A fixed column stands up through the middle of a rotating table and holds stationary tooling. It is 434 high from its foot, where a steel ring, 22 high with a Ø72 bore, is to hold it permanently. Tooling clamps on Ø75 and screws to the top with eight M5 on Ø65; cables need a passage of at least Ø45. A hollow shaft of bore 80 turns round it, and a rotating lip seal runs on it from 285 to 296 above the foot. Oil surrounds it to 89, and the inside must stay dry. Under 200 N sideways at the top it may bend less than 0.05 mm. Production is 150 a year.

Stiffness and the M5 threads set the wall. A 54 bore in Ø75 leaves 10.5 mm, enough for threads on Ø65 with at least 2.5 mm either side. Over the free 412 mm, 200 N bends the tube 0.02 mm, and the cables have more room than asked.

The foot steps down to about Ø72.07 for 22 mm, a press fit in the ring. The shoulder sets the height, and a 3 mm bevel at the bottom takes the weld that makes the joint tight against oil.

C45 lets me harden the strip under the seal. It also makes welding touchier, so the joint is preheated and then relieved. Welding pulls a long tube out of true, so its outside is finished afterwards, in one setting with the ring's seat. I start from hollow bar, because drilling 434 mm of solid steel would waste time.

CAD program (OpenSCAD, mm):

```openscad
// Post tube.

$fn = 96;
eps = 0.01;

LEAD = 1;
UNDERCUT = [1.2, 0.4, 4];  // DIN 509 E: radius, depth, width; the low shoulder here has room for only half the radius, 0.6
PITCH = 0.8;  // M5
TAPPED = [5, 10];  // blind threads: size, and depth
POST_D = 75;
POST_BORE = 54;
POST_TOP_Z = 435;
POST_PCD = 65;
POST_Z = 1;
POST_STEP_D = 72;
POST_TIGHT = 0.07;
WELD_BEVEL = 3;
POST_L = POST_TOP_Z - POST_Z;
POST_FLANGE_T = 14;
POST_SPIGOT_L = 8;

step = POST_FLANGE_T + POST_SPIGOT_L;
step_r = (POST_STEP_D + POST_TIGHT) / 2;

module circle_of(pcd, count, start = 0) {
    for (k = [0 : count - 1])
        rotate([0, 0, start + 360 * k / count])
            translate([pcd / 2, 0, 0])
                children();
}

// The tap drill goes three pitches past a blind thread.
function drilled(depth) = depth + 3 * PITCH;

// The radius of the countersink at the mouth of a thread.
function sunk(d) = d / 2 + PITCH / 4;

// A blind tapped hole down from z = 0: countersink, thread, and the tap drill with its point.
module tapped(d, depth) {
    core = (d - PITCH) / 2;
    floor_z = -drilled(depth);
    rotate_extrude()
        polygon([
            [0, eps], [sunk(d), eps], [sunk(d), 0],
            [d / 2, d / 2 - sunk(d)], [d / 2, -depth],
            [core, -depth], [core, floor_z], [0, floor_z - 0.6 * core]
        ]);
}

// A ground seat's run-out, from the seat up to its shoulder at z, with the corner rounded.
function undercut(radius, z) =
    let (r = UNDERCUT[0] / 2, deep = UNDERCUT[1], wide = UNDERCUT[2])
    concat(
        [[radius, z - wide], [radius - deep, z - (wide - 1.5)]],
        [for (i = [0 : 12])
            let (a = 180 - 90 * i / 12)
            [radius - deep + r + r * cos(a), z - r + r * sin(a)]]
    );

module post_body() {
    rotate_extrude($fn = 192)
        polygon(concat(
            [
                [POST_BORE / 2, LEAD], [POST_BORE / 2 + LEAD, 0],
                [step_r - WELD_BEVEL, 0], [step_r, WELD_BEVEL]
            ],
            undercut(step_r, step),
            [
                [POST_D / 2, step],
                [POST_D / 2, POST_L - LEAD], [POST_D / 2 - LEAD, POST_L],
                [POST_BORE / 2 + LEAD, POST_L], [POST_BORE / 2, POST_L - LEAD]
            ]
        ));
}

module post_holes() {
    translate([0, 0, POST_L])
        circle_of(POST_PCD, 8)
            tapped(TAPPED[0], TAPPED[1]);
}

difference() {
    post_body();
    post_holes();
}
```
